- Lid of the cable box on a robot's elbow. A fitter takes it off to reach the leads.
- Datum: x forward from the elbow joint's axis, z from a line 140 mm above it.
- The box's rim has these corners (x, z, radius): (179, −60, 18), (179, 95, 16), (16, 97, 30), (−110, 46, 16), (−110, 12, 12), (42, 12, 45), (104, −60, 22).
- Threads in the rim: M5 at (160, 85), (12, 86), (−100, 30), (50, 12) and (141, −50).
- A soft foam gasket lies between, held to 1 mm by a washer at each screw.
- IP67, coolant and grinding dust. It rides on the moving arm, so weight counts.
- 400 a year, and no press tools.

With soft foam under it, the lid needs only modest stiffness, so a flat sheet will do; a cast or pressed lid would need tooling for no gain. I take 5052-H32 aluminium, 3 mm thick. It is light, resists coolant, and comes off the laser ready for tumbling and paint.

Its outline matches the rim exactly, so no edge stands out to catch on things, and the foam is covered to its outer edge. The five screws pass through 5.5 mm holes. They sit near the corners, and the longest run between two of them is 151 mm, along the lower edge. The sheet has no ribs or folded rim to help it there, so that is the place to watch in the leak test.

The washers, not the sheet, take the screws' force, so the lid isn't dished when it is tightened.

The model, in build123d:

```python
"""Elbow box lid."""

import math
from dataclasses import dataclass, replace
from build123d import *

LID_T = 3
FOAM_GAP = 1
PITCH = {3: 0.5, 4: 0.7, 5: 0.8, 6: 1, 8: 1.25, 10: 1.5, 12: 1.75, 14: 2, 16: 2}
CLEARANCE = {3: 3.4, 4: 4.5, 5: 5.5, 6: 6.6, 8: 9, 10: 11, 12: 13.5, 14: 15.5}
COUNTERBORE = {3: 6.5, 4: 8, 5: 10, 6: 11, 8: 15, 10: 18, 12: 20, 14: 24}
FLUSH_HEAD = 2.24  # ISO 10642: across, in diameters
UP = (Align.CENTER, Align.CENTER, Align.MIN)
FLIP = Rot(180, 0, 0)


def side(y, x=0, z=0):
    """A plane that looks toward -y, drawn on in x and z."""
    return Plane((x, y, z), (1, 0, 0), (0, -1, 0))


@dataclass(frozen=True)
class Bolts:
    """A pattern of cap screws. Each place lies under a head, with the shank along its -z."""

    places: tuple
    d: int
    length: int
    grip: float  # from the head to the tapped piece
    sink: float = 0  # depth of the counterbore
    through: float = 0  # thickness of the tapped piece, if it is tapped right through
    port: float = 0  # depth of a passage that is drilled on from the thread
    flush: bool = False  # countersunk, ISO 10642: the place lies on top of the head

    @property
    def thread(self):
        return self.through or math.ceil(self.length - self.grip + 1.5 * PITCH[self.d])

    @property
    def drilled(self):
        return self.through or self.port or self.thread + math.ceil(2 * PITCH[self.d])

    @property
    def mouths(self):
        return [p * Pos(0, 0, -self.grip) for p in self.places]

    def at(self, place):
        return replace(self, places=tuple(place * p for p in self.places))


def bolts(plane, points, d, length, grip, back=False, **more):
    """Screws with their heads on a plane; back: they are driven from behind it."""
    return Bolts(tuple(plane.location * Pos(p) * (FLIP if back else Location()) for p in points), d, length, grip, **more)


WEDGE = [(179, -60, 18), (179, 95, 16), (16, 97, 30), (-110, 46, 16), (-110, 12, 12), (42, 12, 45), (104, -60, 22)]
WEDGE_Y = -235
WEDGE_LID = side(WEDGE_Y - FOAM_GAP)
WEDGE_LID_BOLTS = bolts(WEDGE_LID.offset(LID_T), [(160, 85), (12, 86), (-100, 30), (50, 12), (141, -50)], 5, 12, LID_T + FOAM_GAP)


def outline(corners, plane=Plane.XY):
    """A face within corners (x, y, radius)."""
    with BuildSketch() as sketch:
        with BuildLine():
            FilletPolyline(*[c[:2] for c in corners], radius=[c[2] for c in corners], close=True)
        make_face()
    return plane * sketch.face()


def slab(corners, plane, depth, mode=Mode.ADD):
    extrude(outline(corners, plane), abs(depth), dir=plane.z_dir * math.copysign(1, depth), mode=mode)


def clearance(*patterns):
    for b in patterns:
        with Locations(list(b.places)):
            if b.grip:
                Cylinder(CLEARANCE[b.d] / 2, b.grip, align=(Align.CENTER, Align.CENTER, Align.MAX), mode=Mode.SUBTRACT)
            if b.sink:
                Cylinder(COUNTERBORE[b.d] / 2, b.sink, align=UP, mode=Mode.SUBTRACT)
            if b.flush:
                Cone(0, FLUSH_HEAD * b.d / 2, FLUSH_HEAD * b.d / 2, align=(Align.CENTER, Align.CENTER, Align.MAX), mode=Mode.SUBTRACT)


def plate(corners, thickness, *patterns, plane=Plane.XY):
    """A flat cover with its screw holes."""
    with BuildPart() as cover:
        slab(corners, plane, thickness)
        clearance(*patterns)
    return cover.part


result = plate(WEDGE, LID_T, WEDGE_LID_BOLTS, plane=WEDGE_LID)
```
